Each finger of a robot hand swings and bends at a knuckle block. This piece sits on the block and leads two pulling lines to the finger. Datum: the knuckle's swing axis, x toward the fingertip, z out of the palm.

1. It stands on the block's flat top at z = 8.5, which runs from x = -14 to -3 and is 20 wide. Behind that the block drops to z = 6 and carries screw heads 1.7 high. A 6 x 10 x 3 bearing lies flush in the top, round the swing axis; its inner ring, 7.2 in outside diameter, turns with the finger.
2. Two M2 screws come up through the block at x = -9, y = ±4.4.
3. Two 2 mm tubes arrive along x at y = ±8.3, z = 11.5. Their lines pull 32 N each and turn upward by up to 90° as the finger bends.
4. Two 0.8 mm cords rise from the swing axis at z = 8.5 and must be clamped here, with access from above.
5. A 0.8 mm cord across the hand ties all four knuckles together over this piece.

80 a year, for indoor use.

With the finger fully bent, the two lines lift the front edge of this piece with 2 x 32 = 64 N, and the lever over its rear edge nearly triples the load on the screws. Two M2 inserts, bonded into its foot, pass it on to them.

It is a resin print, 21 mm wide and 6.5 mm high at its front ridge. Resin keeps the 2.2 mm tube bores clean, and the wall outside them is 1.1 mm, thinner only at the rounded corners; 1 mm is left between each bore and the insert next to it. The top falls off at each side, yet leaves at least 1 mm over each bore.

The finger's cords enter a sloping 2 mm hole in the front face and come out on top. They end under a screw in a third insert, on a round boss at x = -16. The boss hangs over the block's step with its underside at z = 8.5, which clears the screw heads there. The cord across the hand lies in a shallow groove at x = -11.5, just in front of that screw, so the same screw can hold it.

With a flat front face, the foot would rub on the bearing's turning ring: the ring reaches back to x = -3.6, the foot forward to x = -3, and there is no gap in height between them. So the front face is hollowed over its full height, to a radius of 4 mm about the swing axis, which leaves 0.4 mm round the ring.

The model, in FreeCAD:

```python
"""Knuckle cap."""

import FreeCAD as App
import Part
from FreeCAD import Vector

BOND = 0.1  # play of a journal or seat that stays as printed; too inexact to press, it is bonded or shut in
INSERT_D, INSERT_LENGTH = 3.5, 4
INSERT_HOLE = INSERT_D + BOND
CORD_HOLE = 1.2
TUBE_HOLE = 2.2
BLOCK_X = (-19, -3)
BLOCK_Z = (-9.6, 8.5)
BLOCK_STEP = (-14, 6)
CAP_HALF, CAP_TOP, CAP_BLEND, CAP_TUBE, CAP_SCREW = 10.5, 14, 2, (8.3, 11.5), (-9, 4.4)
LASH_SCREW = -16
LASH_X = -11.5
LASH_Z = 13.5
RING_HOLLOW = 8  # diameter, about the swing axis; leaves 0.4 round the bearing's turning ring
SIDES = (1, -1)


def both(half):
    return (-half, half)


def rod(start, end, d):
    run = Vector(*end) - Vector(*start)
    return Part.makeCylinder(d / 2, run.Length, Vector(*start), run)


def upright(x, y, z, d):
    return rod((x, y, z[0]), (x, y, z[1]), d)


def across(x, y, z, d):
    return rod((x, y[0], z), (x, y[1], z), d)


def along(x, y, z, d):
    return rod((x[0], y, z), (x[1], y, z), d)


def prism(points, run):
    """Extrudes a polygon of 3D points along run."""
    return Part.Face(Part.makePolygon([*points, points[0]])).extrude(run)


def rounded(shape, centres, radius):
    """Fillets the edges whose middles lie at centres."""
    edges = [e for e in shape.Edges if any((e.CenterOfMass - Vector(*c)).Length < 1e-4 for c in centres)]
    return shape.makeFillet(radius, edges)


def insert_hole(part, point, way=(0, 0, 1), d=INSERT_HOLE, beyond=2, length=INSERT_LENGTH):
    """The seat of a threaded insert whose mouth faces way, with room for the screw's tip."""
    part = part.cut(rod(point, Vector(*point) - Vector(*way) * length, d))
    if beyond:
        part = part.cut(rod(point, Vector(*point) - Vector(*way) * (length + beyond), d - 1))
    return part


def make_knuckle_cap():
    """Guides the two knuckle tendons; its screw holds the lashing and the ligament of the knuckle."""
    foot, rear, front = BLOCK_Z[1], BLOCK_STEP[0], BLOCK_X[1]
    ridge = CAP_TOP + 1

    side_view = [(rear, foot), (front, foot), (front, ridge), (front - 2.6, ridge), (front - 3.4, CAP_TOP), (rear, CAP_TOP)]
    part = prism([Vector(x, -CAP_HALF, z) for x, z in side_view], Vector(0, 2 * CAP_HALF, 0))
    part = rounded(part, [(front, 0, ridge), (front - 2.6, 0, ridge)], 0.8)
    part = rounded(part, [(rear, 0, CAP_TOP)], 1)

    height = CAP_TOP + 2 - foot
    middle = foot + height / 2
    plan = Part.makeBox(front - rear + 1, 2 * CAP_HALF, height, Vector(rear - 1, -CAP_HALF, foot))
    plan = rounded(plan, [(rear - 1, y, middle) for y in both(CAP_HALF)], 2.5)
    plan = rounded(plan, [(front, y, middle) for y in both(CAP_HALF)], 1.5)
    part = part.common(plan)

    for side in SIDES:  # its top falls off to each side
        edge = side * CAP_HALF
        slope = [(edge + side, ridge - CAP_BLEND - 1), (edge + side, ridge + 1), (edge - side * (CAP_BLEND + 1), ridge + 1)]
        part = part.cut(prism([Vector(rear, y, z) for y, z in slope], Vector(front - rear, 0, 0)))
    part = part.cut(upright(0, 0, (foot - 1, CAP_TOP + 2), RING_HOLLOW))
    part = part.fuse(upright(LASH_SCREW, 0, (foot, LASH_Z), 6.4)).removeSplitter()
    part = insert_hole(part, (LASH_SCREW, 0, LASH_Z), beyond=1)
    part = part.cut(across(LASH_X, both(CAP_HALF), CAP_TOP + 0.2, CORD_HOLE))
    part = part.cut(rod((front + 1, 0, foot + 1), (LASH_X - 0.5, 0, CAP_TOP + 0.3), 2))
    for side in SIDES:
        part = part.cut(along((rear - 1, front), side * CAP_TUBE[0], CAP_TUBE[1], TUBE_HOLE))
        part = insert_hole(part, (CAP_SCREW[0], side * CAP_SCREW[1], foot), (0, 0, -1), beyond=0.6)
    return part.removeSplitter()


result = make_knuckle_cap()
Part.show(result)
```
